- 60 a year, for the welded steel base of a palletizing cell.
- The part closes the base's end, where the operator stands, and stiffens the edge of the plate above it.
- Measured from the floor and the centre plane: the top plate's underside is at 138 mm and its edge is 596 mm wide. Two side walls, 8 mm thick, end 8 mm behind that edge, with outer faces at ±298 mm. Their lower edges are 3 mm off the floor.
- The outside should be flush with the top plate and the side walls.
- A flat mop must get under the base from this end, through a gap at least 350 mm wide and 30 mm high.
- Shoes and trolleys knock against it; the floor is dry indoors.

The side walls stop 8 mm short of the top plate's edge, so an 8 mm plate across their ends comes out flush. I laser-cut it from S235, which welds to its neighbours and takes the same powder coat. It is 596 mm wide and runs from 3 to 138 mm above the floor, so it covers both wall ends and meets the top plate along its whole length.

For the mop I cut an arch in the lower edge. It is 410 mm wide at the bottom, 390 mm at the top, and its roof is 40 mm above the floor. The upper corners have a 12 mm radius, so dirt and the mop's edge don't catch there. Above the arch 98 mm of plate remains, which keeps the top plate's edge stiff. The two ends beside it, 93 mm wide at the bottom, take the knocks close to the side walls. There are no holes and no bends, so one cut finishes the part.

CAD program (CadQuery, mm):

```python
"""Nose front."""

import cadquery as cq

BASE_X, DECK_Z, DECK_T, WEB_T, FLOOR_GAP = 298, 156, 10, 8, 3
UNDER = DECK_Z - DECK_T
ARCH_X, ARCH_Z = 205, 40


def mirrored(half):
    return half + [(-x, z) for x, z in reversed(half)]


plate = (
    cq.Workplane("XZ")
    .polyline(mirrored([(ARCH_X - 10, ARCH_Z), (ARCH_X, FLOOR_GAP), (BASE_X, FLOOR_GAP), (BASE_X, UNDER - WEB_T)]))
    .close()
    .extrude(-WEB_T)
    .edges("|Y and (not <Z) and (not >Z)")
    .fillet(12)
)

result = plate
```
